A foam gripper hangs on a round stem, and this part joins the stem to a robot's tool flange.

Heights run outward from the flange's face. The flange follows ISO 9409-1-100-6-M8 but for its narrower rim: a recess of 63 mm, 6 deep; six M8 threads on a 100 mm circle, the first 30° from a locating pin; the pin is 8 mm thick, 50 mm off the axis, and stands out 8 mm.

The stem is a 24 mm bar. It starts at 50 mm and has an M5 thread right across it at 68 mm, turned 45° from the pin. The gripper's head begins at 158 mm, and fingers need some room behind it.

The wire can push the foam with 100 N, up to 640 mm out and 280 mm off the axis. That makes 64 N m of bending at the flange and 28 N m of twist. One per robot, 100 a year.

Everything but the screw holes is round, so the part is turned from 6061-T6 bar and then drilled from both ends and across. Anodising keeps it from marking hands and foam.

A spigot of 62.96 mm, 5 mm long, centres it in the 63 mm recess without touching bottom. The 124 mm flange rim takes six M8 cap screws, sunk so that 8 mm of metal lies under each head. The pin enters an 8.2 mm hole, 10 mm deep.

From the rim a cone runs down to 30 mm at a height of 102 mm, clear of the fingers and of the key for the M8 screws. The bending moment falls only to 100 × 0.538 = 54 N m there. If the cone's end, a ring of 30 by 24 mm with a section modulus of 1570 mm³, had to carry all of that without the stem, it would see 54000/1570 = 34 MPa, and 6061-T6 yields at some 240 MPa. The cone ends 56 mm short of the head, which leaves the fingers their room.

The socket holds the stem over 52 mm, more than twice its diameter. Two M5 screws at 68 mm enter it from opposite sides. They take the twist as 28/0.024 = 1.2 kN each. Their heads sit in deep counterbores in the cone.

The part in build123d (millimetres):

```python
"""Gripper adapter."""

import math
from dataclasses import dataclass
from build123d import *

PITCH = {3: 0.5, 4: 0.7, 5: 0.8, 6: 1, 8: 1.25, 10: 1.5, 12: 1.75, 16: 2, 20: 2.5}
CLEARANCE = {3: 3.4, 4: 4.5, 5: 5.5, 6: 6.6, 8: 9, 10: 11, 12: 13.5, 16: 17.5, 20: 22}
COUNTERBORE = {4: 8, 5: 10, 6: 11, 8: 15, 10: 18, 12: 20, 16: 26, 20: 33}
PILOT = 0.04
LEAD_IN, SEAL_LEAD_ANGLE = 0.5, 30
X = Vector(1, 0, 0)
Z = Vector(0, 0, 1)
CUT = Mode.SUBTRACT


def at(point, z=Z, x=None):
    """A place whose z points along z."""
    z = Vector(z).normalized()
    if x is None:
        x = Z if abs(z.X) > 0.99 else X - z * z.X
    return Plane(Vector(point), x_dir=x, z_dir=z).location


def polar(r, angle, centre=(0, 0)):
    return centre[0] + r * math.cos(math.radians(angle)), centre[1] + r * math.sin(math.radians(angle))


def ring(d, count, z=0, first=0, way=Z):
    """Places on a pitch circle."""
    return [at((*polar(d / 2, first + 360 * k / count), z), way) for k in range(count)]


def outline(points):
    """A polygon. A third number rounds that corner."""
    if not isinstance(points, list):
        return points
    face = Face(Wire.make_polygon([p[:2] for p in points]))
    for p in points:
        if len(p) > 2 and p[2]:
            face = face.fillet_2d(p[2], [face.vertices().sort_by_distance((*p[:2], 0))[0]])
    return face


def turned(profile, place=Location(), mode=Mode.ADD):
    """Revolves a profile of (diameter, z) about the z of a place."""
    return revolve(place * (Plane.XZ * outline([(p[0] / 2, *p[1:]) for p in profile])), Axis(place), mode=mode)


@dataclass
class Cut:
    """A machined feature. It starts at place and goes down its z by depth.
    kind: drill, ream, tap, sink (countersink), seat (flat floor), bore (a seat that fits) or pocket (of any outline)."""
    kind: str
    place: Location
    size: object
    depth: float
    blind: bool = False
    cored: float = 0    # what is open already, across
    above: float = 0    # stock over the mouth
    lead: float = 0     # length of the slope that leads an O-ring in

    def profile(self):
        d, deep = self.size, self.depth
        if self.kind == "sink":
            return [(0, 0), (d, 0), (0, -d / 2)]
        steps = [(0, self.above), (d, self.above), (d, -deep)]
        if self.kind in ("bore", "ream"):
            steps[1:2] = [(d + 2 * (self.lead * math.tan(math.radians(SEAL_LEAD_ANGLE)) or LEAD_IN), 0), (d, -(self.lead or LEAD_IN))]
        if self.kind == "tap" and self.blind:
            d, deep = d - PITCH[d], deep + 2 * PITCH[d]
            steps += [(d, -self.depth), (d, -deep)]
        return steps + [(0, -deep - (d / 2 * math.tan(math.radians(20)) if self.blind else 0))]

    def solid(self):
        if self.kind == "pocket":
            return self.place * Solid.extrude(Pos(0, 0, self.above) * outline(self.size), -Z * (self.depth + self.above))
        return self.place * Solid.revolve(Plane.XZ * outline([(d / 2, z) for d, z in self.profile()]), 360, Axis.Z)


def machine(cuts):
    """Takes the features away, seats first and holes after them."""
    for c in cuts:
        if c.kind == "pocket" or c.size > 40:
            add(c.solid(), mode=CUT, clean=False)
    for kinds in (("seat", "bore", "sink"), ("drill", "ream"), ("tap",)):
        if tools := [c.solid() for c in cuts if c.kind in kinds and c.size <= 40]:
            add(tools, mode=CUT, clean=False)


@dataclass
class Screws:
    """A pattern of screws. A place is the face that the head bears on; grip is what they pass before the thread."""
    d: float
    length: float
    grip: float
    places: list
    standard: str = "ISO4762"
    sunk: float = 0
    washer: float = 0

    def within(self, frame):
        return [frame * p for p in self.places]

    def clear(self, frame=Location(), depth=None):
        cuts = []
        for p in self.within(frame):
            cuts.append(Cut("drill", p * Pos(0, 0, -self.washer), CLEARANCE[self.d], depth or self.grip - self.washer))
            if self.sunk:
                cuts.append(Cut("seat", p * Pos(0, 0, self.sunk), COUNTERBORE[self.d], self.sunk))
            if self.standard == "ISO10642":
                cuts.append(Cut("sink", p, 2.24 * self.d, 1.12 * self.d))
        return cuts

    def tapped(self, frame=Location(), through=0):
        depth = through or math.ceil(self.length - self.grip + 1.5 * PITCH[self.d])
        return [Cut("tap", p * Pos(0, 0, -self.grip), self.d, depth, blind=not through) for p in self.within(frame)]


ADAPTER_FLANGE = 17
ADAPTER_SCREWS = Screws(8, 20, 8, ring(100, 6, 8, 30), sunk=28)
FLANGE_PIN = Pos(50, 0, 0)
STEM_D = 24
STEM_START = 50
ADAPTER_END = 102
ADAPTER_PROFILE = [(0, -5), (62, -5), (63 - PILOT, -4.5), (63 - PILOT, 0), (122, 0), (124, 1), (124, ADAPTER_FLANGE - 2), (120, ADAPTER_FLANGE), (100, ADAPTER_FLANGE), (30, ADAPTER_END),
                   (STEM_D + 1, ADAPTER_END), (STEM_D, ADAPTER_END - LEAD_IN), (STEM_D, STEM_START), (0, STEM_START)]
ADAPTER_STEM_SCREWS = Screws(5, 10, 4, [Rot(0, 0, a) * at((STEM_D / 2 + 4, 0, 68), X) for a in (-45, 135)], sunk=18)
ADAPTER_CUTS = [*ADAPTER_SCREWS.clear(), Cut("drill", FLANGE_PIN * Rot(180, 0, 0), 8.2, 10, blind=True), *ADAPTER_STEM_SCREWS.clear(depth=6)]

with BuildPart() as adapter:
    turned(ADAPTER_PROFILE)
    machine(ADAPTER_CUTS)

result = adapter.part
```
